Guests should see the robot's state from any side, also when standing close. A blue LED strip runs round its waist, and this piece covers and carries it.

Datum: the robot's centre, with z = 0 just above the lower doors, which swing beneath. The body's outline is 490 x 556 mm, corners R76, faces bowed 7. Stay inside it. Above is a flat seat at z = 22.5, whose outer edge lies 18 mm inside the outline, with M4 threads over (0, ±248) and (±215, 20).

The strip is 6 wide and 12 high, its outer face 44 mm inside the outline. Door drives fill everything more than 57 mm inside. Hexagon spacers, 10 across flats, pass at (±210, ±150), and a 16 x 38 connector at (210, -95), long side along y. There the strip's two ends leave a gap of 60 mm, centred on the connector. Expect knocks of 30 N and daily wiping. 600 a year.

Opal polycarbonate spreads the light and takes knocks without cracking. At 600 a year a ring this large is vacuum formed, from 3.5 mm sheet to a wall of about 3 mm, and its flange is routed.

The rim lies 3 mm inside the body's outline. After a short upright edge, the wall leans in by about 38 degrees and ends 18 mm inside, where the seat's edge is. So it faces up toward people standing near, and it leaves the mould easily. Roughly 25 to 35 mm of air between strip and wall softens the single LEDs.

The flange runs inward to 52 mm from the outline. That is wide enough to glue the strip beneath it and still clears the door drives. It has 4.5 mm holes for the screws and 15 mm holes round the spacers. At the connector it opens into a bay, so the plug passes without touching.

The model, in CadQuery:

```python
"""Light band."""

import math
import cadquery as cq

BODY = (490, 556, 76)
BOW = 7
WALL = 3
LIGHT_H = 22.5
WAIST = -18
LIGHT_PROFILE = [(-3, 0, 0), (-3.3, 4, 6), (WAIST, LIGHT_H, 5)]
BAND_WINDOW = -52
POST_X, POST_Y, POST_D = 210, 150, 14
CLEAR = {3: 3.4, 4: 4.5, 5: 5.5, 6: 6.6, 8: 9}  # ISO 273 clearance holes
TRUNK_X = 210
TRUNK_Y = -95
TRUNK_ROOM = (19, 42, 5)
BAND_SCREWS = [(0, -248), (0, 248), (-215, 20), (215, 20)]


def sind(angle):
    return math.sin(math.radians(angle))


def cosd(angle):
    return math.cos(math.radians(angle))


def polar(radius, angle, about=(0, 0)):
    return (about[0] + radius * cosd(angle), about[1] + radius * sind(angle))


def four(x, y, about=(0, 0)):
    return [(about[0] + i * x, about[1] + j * y) for j in (-1, 1) for i in (-1, 1)]


def bows(plan):
    """Centre of a plan's corner, and the radii of its side and end faces less the corner's."""
    width, length, corner = plan
    x, y = width / 2 - corner - BOW, length / 2 - corner - BOW
    return x, y, (y * y + BOW * BOW) / (2 * BOW), (x * x + BOW * BOW) / (2 * BOW)


def rounded(corners):
    """A sketch through corners (x, y, radius)."""
    points = [c[:2] for c in corners]
    sketch = cq.Sketch().polygon([*points, points[0]])
    for x, y, radius in corners:
        if radius:
            corner = cq.selectors.NearestToPointSelector((x, y, 0))
            sketch = sketch.reset().vertices(corner).fillet(radius)
    return sketch.reset()


def inset(profile, wall):
    """The profile one wall further in."""
    points = [cq.Vector(o, z, 0) for o, z, _ in profile]
    runs = [(b - a).normalized() for a, b in zip(points, points[1:])] + [cq.Vector(-1, 0, 0)]
    inward = [cq.Vector(-run.y, run.x, 0) for run in runs]
    rim = points[0] + inward[0] * wall
    rim = rim + runs[0] * ((points[0].y - rim.y) / runs[0].y)
    rows = [(rim.x, rim.y, 0)]
    for point, row, a, b in zip(points[1:], profile[1:], inward, inward[1:]):
        corner = point + (a + b) * (wall / (1 + a.dot(b)))
        rows.append((corner.x, corner.y, row[2] - wall))
    return rows


def swept(plan, corners):
    """A section of (offset, height, radius) corners, turned round each arc of a plan."""
    section = rounded(corners)
    x, y, side, end = bows(plan)
    r = plan[2]
    a = math.degrees(math.asin(y / side))
    b = math.degrees(math.acos(x / end))
    # centre, radius, first and last angle of half the plan's arcs
    arcs = [
        ((plan[0] / 2 - r - side, 0), side + r, -a, a),
        ((x, y), r, a, b),
        ((0, plan[1] / 2 - r - end), end + r, b, 180 - b),
        ((-x, y), r, 180 - b, 180 - a),
    ]
    half = cq.Workplane("XY")
    for centre, radius, first, last in arcs:
        plane = cq.Plane(
            origin=(*polar(radius, first, centre), 0),
            xDir=(cosd(first), sind(first), 0),
            normal=(sind(first), -cosd(first), 0),
        )
        piece = (
            cq.Workplane(plane)
            .placeSketch(section)
            .revolve(last - first, (-radius, 0, 0), (-radius, 1, 0))
        )
        half = half.union(piece) if half.solids().size() else piece
    return half.union(half.rotate((0, 0, 0), (0, 0, 1), 180))


POSTS = four(POST_X, POST_Y)


def band(profile, window, holes):
    """A formed ring with a flat flange; holes as (diameter, places)."""
    top = profile[-1][1]
    ring = swept(
        BODY,
        [*profile, (window, top, 0), (window, top - WALL, 0), *reversed(inset(profile, WALL))],
    )

    # the bay round the trunk's connectors, open to the window
    reach = 40
    bay = (
        cq.Workplane("XY", origin=(TRUNK_X - reach / 2, TRUNK_Y, top))
        .box(TRUNK_ROOM[0] + reach, TRUNK_ROOM[1], 4 * WALL)
        .edges("|Z")
        .fillet(TRUNK_ROOM[2])
    )
    ring = ring.cut(bay)

    for d, places in holes:
        ring = ring.cut(
            cq.Workplane("XY", origin=(0, 0, top))
            .pushPoints(places)
            .circle(d / 2)
            .extrude(2 * WALL, both=True)
        )
    return ring


BAND_HOLES = [(POST_D + 1, POSTS), (CLEAR[4], BAND_SCREWS)]

result = band(LIGHT_PROFILE, BAND_WINDOW, BAND_HOLES)
```
